- Housing of a powered robot joint, 150 N·m peak from its motor, and up to 270 N·m while its brake's clutch slips; 12,000 a year; dust and splashes, IP54.
- Datum: joint axis z, zero where the side port's axis x crosses it.
- Gear: 110 mm outside, against a face at z -22; twelve M4 on a 102 mm circle, reaching 8 mm in.
- Shaft bearing 42 x 7 from z -25 to -18, thrust both ways; lip seal 42 x 4 from z -30.5.
- Motor stator: 85 mm outside, bonded, z -12 to 6, windings 5 mm beyond each end; its leads leave toward +y at z 8.5.
- Rear plate: 106.6 mm across, on a face at z 18, with an 85 mm spigot; four M3 on a 99 mm circle.
- Next link: clamped at x 71.8 on an 88 mm bead with 30° flanks and sixteen V-teeth, the one toward +z 2 mm wider to clock it.
- Lid: over a 115 mm barrel; its rim crosses the axis at z 40.5 and rises 19° toward the port.
- Output end at z -58.8, where a rubber lip presses a 1 mm wear ring onto it as a seal.
- Two wire pairs with plugs pass from under the lid into the port.

Two crossing hollows, many ribs and 12,000 a year point to die casting, with slides for the rooms under the lid, at the gear and in the port. The walls are 3 mm with 1° draft, and 2.5 mm round the gear once its bore is machined. Seats keep 0.5 mm of stock on their faces and 0.2 to 1 mm in their bores, and are machined, because bearing, stator and gear must run true to each other.

Between stator and barrel the metal would be 15 mm thick and porous. A 3 mm sleeve holds the stator instead, with a moat round it. Twelve ribs cross the moat and back up the gear's screws, which take up to 270 / (0.051 x 12) = 441 N each while the clutch slips; four of them rise to carry the rear plate.

A shoulder and a snap-ring groove hold the bearing against thrust both ways. The port's clamp flange is turned, and its V-grooves are milled. The metal behind its shoulder is cored out between eight ribs, again to avoid a thick lump. A 22 x 42 mm window lets the plugs through. Paint covers the outside, but not the clamp flange with its V-grooves or the gear's seat: their bare metal bonds the links to earth.

CAD program (build123d, mm):

```python
"""Large housing."""

import functools
import math
from dataclasses import dataclass
from build123d import *

DRAFT = 1  # degrees
PRESS = 0.01
SLIP = 0.015
BOND = 0.025
STOCK, GATE_STOCK = 0.5, 5  # left on die castings for the cutter
PITCH = {2: 0.4, 2.5: 0.45, 3: 0.5, 4: 0.7, 5: 0.8, 6: 1, 8: 1.25, 10: 1.5, 12: 1.75}
TAP_DRILL = {2.5: 2.05, 3: 2.5, 4: 3.3, 5: 4.2, 6: 5, 8: 6.8, 10: 8.5, 12: 10.2}
CLEARANCE = {2.5: 2.7, 3: 3.4, 4: 4.5, 5: 5.3, 6: 6.6, 8: 8.5, 12: 13}
BLIND_THREAD = 7.5
SUNK_HEAD = 2.24  # ISO 10642, in diameters


@dataclass(frozen=True)
class Joint:
    """One size of module. It turns about z, with the lid at +z, the output at -z and the side port along +x."""
    name: str
    r: float  # barrel
    end_r: float  # its chamfered output end
    wall: float
    out: float  # middle of the flat ring at the output
    port: float  # middle of the flat ring at the side port
    ring_r: float
    ring_w: float
    rim: float  # the lid's sloping seat, on the axis
    slope: float
    lid_top: float
    lid_corner: float
    lid_wall: float
    lid_screw: float
    pillar_r: float
    pillar_angles: tuple
    pillars: tuple  # lengths under and over the drive board
    window: tuple  # wire way into the side port: width, from z, to z
    thread: float  # of the gear's screws
    gear_r: float
    gear_seat: float
    gear_screws: tuple  # radius, count, length
    gear_flange: tuple  # thickness of the hat's brim and of the bearing's outer ring
    roller_r: float
    tooth_r: float
    spline: tuple  # circular spline: radius, from z, to z
    out_screws: tuple  # radius, count, length
    flange_t: float
    cam: tuple  # wave generator's hub: bore radius, radius of its ground seal track
    nut: tuple  # the cam's ring nut: pitch, thickness
    flats: tuple  # on the motor shaft, from its axis: for the cam, for the friction washers
    shaft_r: float
    tube_r: float
    bearing: tuple  # outer radius, width, z of the front one
    snap_ring: tuple  # over the front bearing: groove radius, thickness, width
    tube_bearing: tuple  # outer radius, width
    seal: tuple  # outer radius, width
    tube_seal: tuple  # outer radius, width
    hub: tuple  # the housing's bearing hub: radius, lower end, upper end
    stator: tuple  # outer radius, inner radius, stack length, end winding
    rotor_bore_r: float
    brake_r: float  # the star wheel's seat
    star: tuple  # root radius, tip radius, arms
    clutch: tuple  # friction washers' outer radius, spring's free length and force
    circlip: tuple  # DIN 471: groove radius, thickness, width at the back, lug, plier hole
    solenoid: tuple  # radius, angle
    coil: tuple  # the solenoid's diameter, height and nose thread
    pin_d: float
    encoder_r: float
    spacer: float
    lead_angle: float
    reader_angle: float

    end = property(lambda j: -j.out + j.ring_w / 2 + WEAR_RING_GAP)
    nut_z = property(lambda j: j.spline[1] + 1.5 + j.tube_seal[1])
    nut_top = property(lambda j: j.nut_z + j.nut[1])
    nut_r = property(lambda j: j.tube_seal[0] - 1)
    snap_z = property(lambda j: j.bearing[2] + j.bearing[1])
    web = property(lambda j: STACK_Z - j.stator[3] - 1.2)
    sleeve_r = property(lambda j: j.stator[0] + j.wall)
    star_z = property(lambda j: STACK_Z + j.stator[2] + j.stator[3] + 0.7)
    clutch_z = property(lambda j: STACK_Z + j.stator[2] + 0.2)
    clutch_h = property(lambda j: j.star_z - j.clutch_z - 2 * WASHER_T)
    clip_z = property(lambda j: j.star_z + STAR_T + WASHER_T)
    plate_z = property(lambda j: j.star_z + 6.3)
    plate_top = property(lambda j: j.plate_z + PLATE_T)
    plate_r = property(lambda j: j.r - j.wall - 1.2)
    rear_z = property(lambda j: j.clip_z + j.circlip[1] + CLIP_LAND)
    hub_top = property(lambda j: j.rear_z + j.bearing[1] + WAVE_T + 1)
    reader_z = property(lambda j: j.plate_top + j.spacer)
    motor_ring_z = property(lambda j: j.reader_z - READ_GAP - ENCODER_T)
    tube_bearing_z = property(lambda j: j.reader_z - READ_GAP - j.tube_bearing[1])
    shaft_top = property(lambda j: j.tube_bearing_z - 0.2)
    spigot_r = property(lambda j: j.tube_r + 2)
    output_ring_z = property(lambda j: j.reader_z + READER_T + READ_GAP)
    board_z = property(lambda j: j.plate_top + j.pillars[0])
    board_r = property(lambda j: j.r - j.wall - 0.8)
    pillar_top = property(lambda j: j.board_z + BOARD_T + j.pillars[1])
    wire_r = property(lambda j: (j.sleeve_r + j.board_r) / 2)
    eye_r = property(lambda j: j.wire_r - PORT_NOTCH + CLIP_EYE)


LARGE = Joint(
    "Large", r=57.5, end_r=57, wall=3, out=66, port=71.8, ring_r=56, ring_w=12, rim=40.5, slope=19,
    lid_top=70, lid_corner=11, lid_wall=2.5, lid_screw=12, pillar_r=49.5, pillar_angles=(45, 135, 225, 315),
    pillars=(20, 16), window=(22, -9, 33),
    thread=4, gear_r=55, gear_seat=-22, gear_screws=(51, 12, 25), gear_flange=(3, 14), roller_r=43, tooth_r=32,  # size 25
    spline=(42, -53, -42), out_screws=(36.5, 16, 25), flange_t=6, cam=(13.5, 17.5), nut=(1, 4.5), flats=(12.7, 16.3),
    shaft_r=15, tube_r=10, bearing=(21, 7, -25), snap_ring=(21.6, 1.5, 2.3), tube_bearing=(13.5, 4),
    seal=(21, 4), tube_seal=(17.5, 5), hub=(24.5, -30.5, -14.5), coil=(16, 16, 10), pin_d=5,
    stator=(42.5, 30, 18, 5), rotor_bore_r=20, brake_r=17.5, star=(31, 39, 6), clutch=(22.5, 7.4, 125),
    circlip=(16.5, 1.5, 3.9, 5.6, 2.5), solenoid=(36.5, 180), encoder_r=27.5, spacer=11, lead_angle=90, reader_angle=270)
PORT_BLEND = 2.5
RING_T = 1.4
WEAR_RING_GAP = 1.2
STACK_Z = -12
STAR_T = 1.52
WASHER_T = 0.46
WAVE_T = 1
CLIP_LAND = 1.5
PLATE_T = 4
BEARING_LAND = 1.3
SNAP_PLAY = 0.04
ENCODER_T, READ_GAP, READER_T, BOARD_T = 2.5, 1.4, 1, 1.6
PORT_NOTCH = 4.5
CLIP_EYE = 3.5


@dataclass(frozen=True)
class Clamp:
    name: str
    ring_r: float
    bore_r: float
    seat: float  # of the screw's head, from the split's middle

    r = property(lambda c: c.ring_r - RING_T)
    bead_r = property(lambda c: c.ring_r - 12)
    screw_x = property(lambda c: c.ring_r - 8)


ARM_CLAMP = Clamp("Large", LARGE.ring_r, 38.1, 11)
FLANK, TEETH, TOOTH_APEX, TOOTH_H, KEY_TOOTH, FACE_GAP = 30, 16, 2, 1.5, 2, 0.1
BEAD_W = 3
BEAD_H = 2.5
NECK_END = 6
SPIGOT_R = 32.5
WRIST_SCREW_R = 35.35
WRIST_ANGLES = range(30, 360, 60)
ABOVE = (Align.CENTER, Align.CENTER, Align.MIN)
CUT = Mode.SUBTRACT
ALONG_X = Plane((0, 0, 0), x_dir=(0, 0, 1), z_dir=(1, 0, 0)).location  # lays a piece's z along the side port


class Round(float):
    """A corner's radius in an outline; a plain number there is a chamfer."""


def tan(degrees):
    return math.tan(math.radians(degrees))


def polar(r, degrees):
    return r * math.cos(math.radians(degrees)), r * math.sin(math.radians(degrees))


def bolt_circle(r, count):
    """Even places that straddle the x axis."""
    return [polar(r, (k + 0.5) * 360 / count) for k in range(count)]


def chamfered(outline):
    """The outline with each chamfered corner as its two ends."""
    points = []
    for before, corner, after in zip(outline[-1:] + outline[:-1], outline, outline[1:] + outline[:1]):
        if len(corner) == 2 or isinstance(corner[2], Round):
            points.append(corner)
            continue
        for other in (before, after):
            share = corner[2] / math.dist(corner[:2], other[:2])
            points.append(tuple(c + (o - c) * share for c, o in zip(corner[:2], other[:2])))
    return points


def profile(outline, plane=Plane.XZ):
    """A sketch from corners (u, v), (u, v, chamfer) or (u, v, Round(radius))."""
    points = chamfered(outline)
    if sum(a[0] * b[1] - a[1] * b[0] for a, b in zip(points, points[1:] + points[:1])) < 0:
        points.reverse()
    with BuildSketch(plane) as sketch:
        Polygon(*[p[:2] for p in points], align=None)
        for u, v, radius in (p for p in points if len(p) == 3):
            fillet(sketch.vertices().sort_by_distance((u, v, 0))[0], float(radius))
    return sketch.sketch


def turned(outline):
    """An outline of radii and heights, revolved about z."""
    with BuildPart() as part:
        revolve(profile(outline), Axis.Z)
    return part.part


def ring(inner_r, outer_r, z0, z1):
    return turned([(inner_r, z0), (outer_r, z0), (outer_r, z1), (inner_r, z1)])


def run_out(d):
    """Drilled depth beyond a blind thread."""
    return min(3 * PITCH[d], 2.4)


def tapped(d, depth, point=140):
    """A blind thread with its tap-drill hole, down from z = 0."""
    core, floor = TAP_DRILL[d] / 2, depth + run_out(d)
    return turned([(0, 0), (d / 2, 0), (d / 2, -depth), (core, -depth), (core, -floor), (0, -floor - core * tan(90 - point / 2))])


def countersunk(d, depth):
    """Room for an ISO 10642 screw whose head ends at z = 0."""
    head, hole = SUNK_HEAD * d / 2, CLEARANCE[d] / 2
    return turned([(0, 1.25), (head + 1.25, 1.25), (hole, hole - head), (hole, -depth), (0, -depth)])


def radial(r, z, angles):
    """Places on a cylinder, each with its z pointing outward."""
    return [Rot(0, 0, a) * Pos(r, 0, z) * Rot(0, 90, 0) for a in angles]


def rib(inner_r, outer_r, width, z0, z1, draft=DRAFT):
    """A drafted rib along x with round ends; it has its width at z1."""
    with BuildPart() as part:
        with BuildSketch(Plane.XY.offset(z1)):
            with Locations(((inner_r + outer_r) / 2, 0)):
                SlotCenterToCenter(outer_r - inner_r, width)
        with BuildSketch(Plane.XY.offset(z0)):
            with Locations(((inner_r + outer_r) / 2, 0)):
                SlotCenterToCenter(outer_r - inner_r, width + 2 * tan(draft) * abs(z1 - z0))
        loft(ruled=True)
    return part.part


def clamp_end(c, at, way, toothed):
    """Outline of a clamp flange from its bore to its shoulder. The joint lies at `at`, and the piece on the side `way`."""
    face, neck = -TOOTH_H if toothed else FACE_GAP, c.bead_r - BEAD_H
    points = [(c.bore_r, face), (c.bead_r, face, 0.3), (c.bead_r, BEAD_W), (neck, BEAD_W + BEAD_H * tan(FLANK)), (neck, NECK_END)]
    return [(r, at + way * w, *edge) for r, w, *edge in points]


@functools.cache
def vees(c):
    """The V-shaped teeth of a flange, pointing to -z from the joint; the one on +x is wider, and clocks it."""
    half = (TOOTH_APEX + 2 * FACE_GAP) / tan(FLANK)
    with BuildPart() as part:
        for k in range(TEETH):
            flat = KEY_TOOTH / 2 if k == 0 else 0
            tip = [(flat, -TOOTH_APEX), (-flat, -TOOTH_APEX)] if flat else [(0, -TOOTH_APEX)]
            across = Plane.YZ.rotated((0, 0, k * 360 / TEETH)).offset(c.bore_r - 2)
            extrude(profile([(-half - flat, 2 * FACE_GAP), (half + flat, 2 * FACE_GAP), *tip], across), c.bead_r - c.bore_r + 3)
    return part.part


def rim_plane(j, lift=0):
    return Plane((0, 0, j.rim), x_dir=(1, 0, tan(j.slope)), z_dir=(-tan(j.slope), 0, 1)).offset(lift)


def port_face(j):
    """Where the side port's full diameter ends, as cast."""
    return j.port + STOCK + (-NECK_END if j is LARGE else j.ring_w / 2)


@functools.cache
def housing_skin(j, beyond=0):
    """Barrel and side port with their blend, before the rim is sloped; `beyond` lengthens all three ends."""
    low, high = j.end - GATE_STOCK - beyond, j.lid_top + beyond
    with BuildPart() as part:
        with Locations(Rot(0, 0, 180)):
            add(turned([(0, low), (j.end_r, low), (j.end_r, j.end), (j.r, j.end + j.r - j.end_r), (j.r, high), (0, high)]))
        with Locations(ALONG_X):
            Cylinder(j.ring_r - 0.4, port_face(j) + beyond, align=ABOVE)
        crotch = [e for e in part.edges() if e.geom_type not in (GeomType.LINE, GeomType.CIRCLE)]
        fillet(crotch, PORT_BLEND if j is not LARGE else 2)
    return part.part


@functools.cache
def motor_room(j):
    """The room under the lid as cast: the motor's well, and the ribbed moat round its sleeve."""
    lean, top, seat = tan(DRAFT), j.lid_top + 1, j.plate_z + STOCK
    wall_r = lambda z: j.r - j.wall + (z - j.rim) * lean
    well, ledge, hub_top = j.stator[0] - 0.3, j.stator[0] - 1.4, j.hub[2]
    with BuildPart() as part:
        revolve(profile([
            (0, j.bearing[2] + STOCK), (j.bearing[0] - 0.6, j.bearing[2] + STOCK), (j.bearing[0] - 0.3, hub_top),
            (j.hub[0], hub_top), (j.hub[0] + 0.2, j.web, Round(0.8)), (ledge - 0.3, j.web, Round(0.8)), (ledge, STACK_Z + STOCK),
            (well - (seat - STACK_Z) * lean, STACK_Z + STOCK), (well, seat), (j.sleeve_r, seat),
            (j.sleeve_r + (seat - j.web) * lean, j.web, Round(1)), (wall_r(j.web), j.web, Round(1)), (wall_r(top), top), (0, top)]), Axis.Z)
        count = j.gear_screws[1]
        ribs = {(k + 0.5) * 360 / count: j.gear_seat + 2 * j.thread + 6 for k in range(count)} | dict.fromkeys(j.pillar_angles, seat)
        for angle, height in ribs.items():
            with Locations(Rot(0, 0, angle)):
                add(rib(j.sleeve_r + 1.2, j.r, j.thread + 3.4, j.web - 1, height), mode=CUT)
        with Locations(Rot(0, 0, j.lead_angle)):  # way out for the motor's leads
            add(rib(j.stator[0] - 5, j.sleeve_r + 1.5, 8, seat + 1, j.star_z - 5.5, 2))
    return part.part


@functools.cache
def gear_room(j):
    """The room for the gear as cast. The pins are for a smaller housing, which isn't built here."""
    low, floor, wall_r = j.end - GATE_STOCK - 1, j.gear_seat - STOCK, j.gear_r - 0.2
    seal_top, land = j.hub[1] + j.seal[1] - STOCK, j.bearing[0] - BEARING_LAND
    with BuildPart() as part:
        revolve(profile([
            (0, low), (wall_r, low), (wall_r - (floor - low) * tan(DRAFT), floor), (j.roller_r + 0.5, floor), (j.roller_r - 0.5, j.gear_seat + 0.3),
            (j.hub[0] + 0.3, j.gear_seat + 0.3, Round(0.8)), (j.hub[0], j.hub[1]), (j.seal[0] - 0.25, j.hub[1]),
            (j.seal[0] - 0.45, seal_top), (land + 0.15, seal_top), (land, j.bearing[2] + STOCK), (0, j.bearing[2] + STOCK)]), Axis.Z)
        if j is not LARGE:
            with Locations(*[(*polar(j.pillar_r, a), floor) for a in j.pillar_angles]):
                Cone(1.6, 1.35, 8.5, align=ABOVE)
    return part.part


@functools.cache
def port_room(j):
    """The side port's pocket, with the wire window through the barrel; the large port is also cored behind its shoulder."""
    lean, mouth = tan(DRAFT), j.port + j.ring_w
    bore = ARM_CLAMP.bore_r if j is LARGE else SPIGOT_R - 0.3
    width, z0, z1 = j.window
    with BuildPart() as part:
        with Locations(ALONG_X):
            add(turned([(0, 0), (bore - j.port * lean, 0), (bore + j.ring_w * lean, mouth), (0, mouth)]))
        if j is LARGE:
            neck, skin, floor = ARM_CLAMP.bead_r + 0.3, j.ring_r - 3, 32
            taper = (mouth - floor) * lean
            with BuildPart(mode=Mode.PRIVATE) as pockets:
                revolve(profile([(neck + taper, floor, Round(1.5)), (skin - taper, floor, Round(1.5)), (skin, mouth), (neck, mouth)]), Axis.Z)
                with PolarLocations(0, 8, 22.5):
                    add(rib(neck - 1, skin + 1, 2.5, floor - 1, port_face(j) - 1.5), mode=CUT)
            with Locations(ALONG_X):
                add(pockets.part)
        Cylinder(j.r, 4 * j.r, rotation=(0, 0, 180), mode=CUT)
        with BuildSketch(Plane.YZ.offset(j.r + 1)):
            with Locations((0, (z0 + z1) / 2)):
                SlotOverall(z1 - z0, width, rotation=90)
        extrude(amount=-j.wall - 4, taper=2)
    return part.part


def port_neck():
    """Stock for the large port's clamp flange."""
    return ALONG_X * ring(0, ARM_CLAMP.bead_r + 2, LARGE.port - NECK_END - 1, LARGE.port + STOCK)


@functools.cache
def housing_casting(j):
    with BuildPart() as part:
        add(housing_skin(j))
        split(bisect_by=rim_plane(j), keep=Keep.BOTTOM)
        if j is LARGE:
            add(port_neck())
        for room in (motor_room, gear_room, port_room):
            add(room(j), mode=CUT)
    return part.part


def gear_thread_depth(j):
    return j.gear_screws[2] - sum(j.gear_flange) + 1.5


j = LARGE

stator, bearing, seal, gear = j.stator[0] + BOND, j.bearing[0] - PRESS / 2, j.seal[0] - PRESS, j.gear_r + SLIP
seal_top, groove_top = j.hub[1] + j.seal[1], j.snap_z + j.snap_ring[1] + SNAP_PLAY
with BuildPart() as part:
    add(housing_casting(j))
    revolve(profile([(0, j.hub[1] - 1), (seal + 1.5, j.hub[1] - 1), (seal, j.hub[1] + 0.5), (seal, seal_top), (0, seal_top)]), Axis.Z, mode=CUT)
    revolve(profile([
        (0, j.bearing[2]), (bearing, j.bearing[2]), (bearing, j.snap_z), (j.snap_ring[0], j.snap_z), (j.snap_ring[0], groove_top), (bearing, groove_top),
        (bearing, j.hub[2] - 0.4), (bearing + 1, j.hub[2] + 0.6), (bearing + 1, STACK_Z), (stator, STACK_Z), (stator, j.plate_z, 0.4),
        (j.plate_r + 0.4, j.plate_z), (j.plate_r + 0.4, j.plate_z + 1), (0, j.plate_z + 1)]), Axis.Z, mode=CUT)
    revolve(profile([
        (j.roller_r - 2, j.gear_seat), (gear, j.gear_seat), (gear, j.end, 0.4), (j.r + 1, j.end),
        (j.r + 1, j.end - 10), (j.roller_r - 2, j.end - 10)]), Axis.Z, mode=CUT)
    with Locations(*[Pos(x, y, j.gear_seat) * Rot(180, 0, 0) for x, y in bolt_circle(*j.gear_screws[:2])]):
        add(tapped(j.thread, gear_thread_depth(j)), mode=CUT)
    with Locations(*[(*polar(j.pillar_r, a), j.plate_z) for a in j.pillar_angles]):
        add(tapped(3, BLIND_THREAD), mode=CUT)
    if j is LARGE:
        shoulder, c = j.port - NECK_END, ARM_CLAMP
        with Locations(ALONG_X):
            add(turned([(c.bore_r - 1, j.port - FACE_GAP), *clamp_end(c, j.port, -1, False)[1:],
                        (j.r, shoulder), (j.r, j.port + 2), (c.bore_r - 1, j.port + 2)]), mode=CUT)
        with Locations(ALONG_X * Pos(0, 0, j.port)):
            add(vees(c), mode=CUT)
    else:
        x0, x1, sleeve, bore = j.port - j.ring_w / 2, j.port + j.ring_w / 2, j.ring_r - RING_T, SPIGOT_R
        with Locations(ALONG_X):
            add(turned([(0, x0 - 0.5), (bore, x0 - 0.5), (bore, x1, 0.3), (sleeve, x1), (sleeve, x0), (j.r, x0), (j.r, x1 + 2), (0, x1 + 2)]), mode=CUT)
        with Locations(*[ALONG_X * place for place in radial(WRIST_SCREW_R, j.port, WRIST_ANGLES)]):
            add(countersunk(3, 4), mode=CUT)

result = part.part
```
